A radio-controlled slope mower has a tube bumper ahead of its chassis. This part joins the bumper to one chassis rail and also holds a lifting eye.

- Rail: steel box tube, 40 wide and 60 mm high. Datum: its front end and top face.
- Bumper: 25 mm square steel tube across the machine; rear face 57.5 mm ahead of the datum, centre 1 mm above it.
- Lifting eye: M12, in a round steel boss of 20 mm diameter with a vertical axis, 95 mm behind the datum and 15 mm outside the rail's outer face.
- A moving track passes below. Its lugs reach to 36 mm under the rail's top at 190 mm behind the datum, and rise 1 in 4 toward the rear.
- Loads: 3.4 kN rearward if the machine drives into a wall on one corner, up to 36 mm outboard of the eye's centre; 1.4 kN upward at the eye.
- Outdoors, wet. 600 a year.

The arm has to reach forward past the rail, stay above the track and take a push along its length. A straight piece of S235 box tube, 30 × 30 × 2, does this with one saw cut at each end and one drilled hole, and it welds to rail and bumper without brackets.

It is 247.5 mm long: 57.5 mm ahead of the rail and 190 mm alongside it for the weld. Set with its top 14 mm above the rail, its underside stays 20 mm above the track's lugs at the rear end, where the track comes closest. The wall's push of 3.4 kN on 215 mm² of section is 16 MPa; 36 mm off-centre it also bends the arm by up to 122 N m, which adds about 67 MPa.

A 20 mm hole goes down through both walls, 95 mm from the rear end, so the boss is welded at top and bottom and its thread can use the full 30 mm. The eye sits within the welded length, so a lift goes straight into the rail and doesn't bend the overhang.

The part in FreeCAD (millimetres):

```python
"""Bumper arm. The origin is the middle of its rear end; z points forward and y up, so the hole along REAR is vertical on the machine.

BUMPER_Y (the bumper's centre), ARM_END and EYE_Y count rearward from 110 mm behind the rail's front end.
"""

import FreeCAD as App
import Part
from FreeCAD import Vector

RAIL_WALL = 2
BUMPER_W = 25
BUMPER_Y = -180
ARM_W = 30
ARM_END = 80
EYE_Y = -15
EYE_BOSS_D = 20
REAR = Vector(0, 1, 0)


def rounded_bar(w, h, length, r):
    """A bar along z, centred on the axis, with its long edges rounded."""
    bar = Part.makeBox(w, h, length, Vector(-w / 2, -h / 2, 0))
    return bar.makeFillet(r, [e for e in bar.Edges if e.BoundBox.ZLength > length / 2])


def tube(w, h, wall, length):
    """A box tube."""
    outside = rounded_bar(w, h, length, wall + 1.5)
    inside = rounded_bar(w - 2 * wall, h - 2 * wall, length, 1.5)
    return outside.cut(inside)


arm = tube(ARM_W, ARM_W, RAIL_WALL, ARM_END - BUMPER_Y - BUMPER_W / 2)
eye = Part.makeCylinder(EYE_BOSS_D / 2, 2 * ARM_W, Vector(0, -ARM_W, ARM_END - EYE_Y), REAR)

result = arm.cut(eye)
Part.show(result)
```
